A dry-storage chamber has a door that must seal all round, so that a strip of paper is gripped anywhere. This piece does the sealing.

- It stays on the door's flat back, which measures 221.5 × 172 mm.
- A lip on that back, 210.9 × 161.4 mm outside and 3 mm high, locates it.
- It presses on a flat rim round a mouth of 214.6 × 165.1 mm, whose edge is rounded by 0.5 mm.
- With the door latched, back and rim are 3.4 mm apart. Bending and play can open this by up to 0.7 mm.
- The latch is worked by a finger, so the whole seal should push back with no more than about 40 N.
- It sees -30 to +60 °C and is needed 9,000 times a year.

The gap can grow from 3.4 to 4.1 mm, so the seal must be thick and soft. Sponge 5 mm thick is squeezed by 1.6 mm at the nominal gap and still by 0.9 mm at the widest.

Extra-soft closed-cell silicone stays flexible over the temperature range. It takes 14 kPa for 25% squeeze, so in proportion about 18 kPa for the 32% at the nominal gap. 760 mm of length on 2.9 mm of flat land then gives 40 N, which is right at the limit; bending and play lower it.

The frame is 5 mm wide. It is as wide and high as the door, and its opening of 211.5 × 162 mm leaves 0.3 mm a side round the lip. It laps the mouth by 3.4 mm.

It is cut from self-adhesive sheet with a steel-rule die, outline and window in one stroke. An extruded strip would waste less but needs a joint, which is one more place to leak. The corners are rounded, 6 mm outside and 4 mm inside.

The part in OpenSCAD (millimetres):

```openscad
// Gasket. Self-adhesive extra-soft sponge, 14 kPa at 25% squeeze, drawn at its free thickness.

$fn = 96;

DOOR_W = 221.5;
DOOR_H = 172;
GASKET_W = 5;
GASKET_T = 5;
GASKET_R = 6;
// the gasket's opening
SEAL_W = DOOR_W - 2 * GASKET_W;
SEAL_H = DOOR_H - 2 * GASKET_W;
SEAL_R = 4;

module rounded_rect(w, h, r) {
    offset(r = r)
        square([w - 2 * r, h - 2 * r], center = true);
}

module opening() {
    rounded_rect(SEAL_W, SEAL_H, SEAL_R);
}

module gasket() {
    linear_extrude(GASKET_T)
        difference() {
            rounded_rect(DOOR_W, DOOR_H, GASKET_R);
            opening();
        }
}

gasket();
```
